A resin gear must be locked to a steel shaft in a rover's gearbox, and it must come off again for service. This small part does the locking; make two.

The shaft is a hexagon, 3 mm across flats and 3.46 mm across corners. The gear has a hexagonal recess, 10.1 mm across flats and 2.1 mm deep, that faces outward. Take the recess's floor as datum: the flange of the shaft's bearing lies 6.0 mm outward from it, and everything turns inside a round cup of 12.4 mm bore.

The peak torque, with a jammed track, is 0.28 N m in either direction. The fitter sets the position along the shaft by hand and reaches the part from the side before the case is closed.

The gear's recess already asks for a hexagon, so the hub is a slice of 10 mm hexagon brass bar, drilled and parted. Its corners, 11.5 mm across, clear the cup. Over 2.1 mm of recess 0.28 N m presses the resin with about 5 MPa.

The bore is a plain 3.5 mm hole, just over the shaft's corners. That is simpler to make than a hexagonal one, and it still centres the gear. The torque passes through an M3 set screw on one flat of the shaft. To turn, the flat's edge, 0.87 mm off centre, would have to lift the screw with 280 / 0.87 = 320 N. The brass gives the screw about 3 mm of strong thread for that, which resin could not. The screw must be 4 mm long: seated on the flat, it stands 0.5 mm out of the hub and reaches 5.7 mm from the axis, inside the cup's 6.2 mm. A 5 mm screw would strike the cup.

The screw sits 3.8 mm from the recess's floor, clear of the gear. At 5.9 mm long the hub fills the room up to the bearing with 0.1 mm to spare, so it cannot wander out of the recess.

The model, in CadQuery:

```python
"""Gear hub."""

import math

import cadquery as cq

M3 = 3
HUB_AF = 10
HUB_L = 5.9
HUB_BORE = 3.5
HUB_SCREW_Z = 3.8

hub = (
    cq.Workplane("XY")
    .polygon(6, HUB_AF / math.cos(math.pi / 6))
    .circle(HUB_BORE / 2)
    .extrude(HUB_L)
)

# M3 for the set screw
screw_hole = (
    cq.Workplane("XZ")
    .center(0, HUB_SCREW_Z)
    .circle(M3 / 2)
    .extrude(-HUB_AF)
)

result = hub.cut(screw_hole)
```
